- One of two upright lugs that hold a cart's twin-wheel axle on a pin, under a steering plate.
- Datum: pin axis. The steering plate's underside is 228 above; the lugs stand under it, 105 apart.
- Pin 60 mm. In one lug of each pair a keeper plate locks it, with two M10 bolts at ±22, 48 up.
- Through one lug passes an 18 mm cable with a 32 mm plug, 130 up.
- Brakes 256 across face the lug's edges, 58 to either side of the axis; they rock with the axle by 3°.
- Load: 41 kN upward, and 12 kN more at the pin when the wheels brake. Their braking also pushes 9 kN along the pin, against one lug. A sideways slip of the tyres adds 25 kN across the pin instead.
- Needed: 240 a year. Wet floors, grit.

At 53 kN the pin presses on a 40 mm lug with 53,000 / (60 x 40) = 22 MPa. That thickness also keeps the section at the cable hole sound: about 51 mm of width is left there, or 2,040 mm². A sideways slip bends the lug most at its root: 25,000 x 228 / (40 x 88² / 6) = 110 MPa. The push along the pin bends a lug across its thickness, and if one lug takes it alone, its root sees 9,000 x 228 / (88 x 40² / 6) = 87 MPa. S355 plate carries either and welds well.

The brakes shape the outline. Rocked by 3°, a brake's upper edge leans in to 51 mm from the axis. So the lug tapers from 52 either side at the pin to 44 at the top, and clears the brake by nearly 4 there. Round the pin 22 mm of steel remains.

A 44 mm hole passes the plug and then takes a split grommet. Every lug has this hole and the M10 threads, so one piece serves both sides. It is plasma-cut and drilled; the pin's bore is milled in line with its mate after welding.

CAD program (build123d, mm):

```python
"""Yoke lug, drawn lying flat: the pin's axis is the z axis, and y points up to the steering plate. Constants that end in _Z are heights above the floor."""

from build123d import *

WHEEL_D = 400
AXLE_Z = WHEEL_D / 2
SWIVEL_Z = 428
LUG_T = 40
LUG_R = 52
LUG_HALF = 44
LUG_CABLE_Z = 330
LUG_CABLE_D = 44
PIN_D = 60
KEEPER_AT = [(-22, 48), (22, 48)]
ON_BASE = (Align.CENTER, Align.CENTER, Align.MIN)
CUT = Mode.SUBTRACT


def bosses(points, d, z0, z1, mode=Mode.ADD):
    with Locations(*[(x, y, min(z0, z1)) for x, y in points]):
        Cylinder(d / 2, abs(z1 - z0), align=ON_BASE, mode=mode)


def holes(points, d, z0, z1):
    bosses(points, d, z0, z1, CUT)


with BuildPart() as part:
    with BuildSketch():
        Circle(LUG_R)
        Polygon((-LUG_R, 0), (LUG_R, 0), (LUG_HALF, SWIVEL_Z - AXLE_Z), (-LUG_HALF, SWIVEL_Z - AXLE_Z), align=None)
    extrude(amount=LUG_T)
    holes([(0, 0)], PIN_D, 0, LUG_T)
    holes([(0, LUG_CABLE_Z - AXLE_Z)], LUG_CABLE_D, 0, LUG_T)
    holes(KEEPER_AT, 10, 0, LUG_T)

result = part.part
```
